- Job: the strut of a toggle in a small air clamp. It pushes the clamp's arm shut as the piston rod's pin comes level with the arm's pin.
- At that point the pins' nominal positions are 12 mm apart. The strut must also take up 0.09 mm of play, and 0.06 mm of spring in the clamp at full clamping force.
- Arm end: a bought lined bush, 5.5 mm outside and 4 long, on a 4 mm pin.
- Rod end: a bought lined bush, 7 mm outside and 4 long, on a 5 mm pin.
- Both ends turn in slots 5 mm wide, whose floors come within 5.7 mm of the pins' axes.
- Compression: 762 N clamping, 2,381 N holding.
- 1,500 a year, for a shop without forging or casting tools.

The length between eyes is what matters: 12 + 0.09 + 0.06 = 12.15 mm. Both eyes are therefore reamed in one set-up, 5.5 and 7 mm, for the pressed-in bushes.

The outline is a plain slot shape with ends of 5 mm radius, which turn clear of the slots' floors and leave 1.5 mm round the larger bush. At 4.9 mm thick the link has 0.1 mm of side play and covers the whole length of both bushes. Its full section carries 2,381 / (10 x 4.9) = 49 MPa in compression.

That is little for 42CrMo4, bought quenched and tempered. The steel serves for stiffness and a firm bush seat. It is milled from flat bar, tumbled and blackened.

The model, in OpenSCAD:

```openscad
// Link.

$fn = 96;

eps = 0.01;

edge_break = 0.3;
pin_play = 0.03;  // between a ground pin and its bush or needle cage
eye_r = 5;
link_t = 4.9;
bush_play = 0.05;  // in the bushes of the arm's pivot, not the link's; pressing them in and an m6 pin leave 0.03 to 0.04 of it
knee_eye = 5.5;
rod_eye = 7;
roller_gap = 0.02;  // between a roller and its track
pivot_x = -12;
lost_motion = (bush_play + 3 * pin_play) / 2 + roller_gap;  // of pivot, knee, rod eye, needles and track
link_spring = 0.06;  // what pins, rollers and head give at 8 Nm, at about 13 kN/mm
link_span = -pivot_x + lost_motion + link_spring;
link_eyes = [[-link_span / 2, knee_eye], [link_span / 2, rod_eye]];

// round end of the link, chamfered at both faces
module link_end() {
    cylinder(r = eye_r, h = link_t - 2 * edge_break, center = true);
    cylinder(r = eye_r - edge_break, h = link_t, center = true);
}

// cutter for a through hole, chamfered at both faces
module eye(d) {
    r = d / 2;
    z = link_t / 2;
    flare = edge_break + eps;
    rotate_extrude()
        polygon([
            [0, -z - eps],
            [r + flare, -z - eps],
            [r, -z + edge_break],
            [r, z - edge_break],
            [r + flare, z + eps],
            [0, z + eps]
        ]);
}

module link() {
    difference() {
        hull()
            for (e = link_eyes)
                translate([e[0], 0, 0])
                    link_end();
        for (e = link_eyes)
            translate([e[0], 0, 0])
                eye(e[1]);
    }
}

link();
```
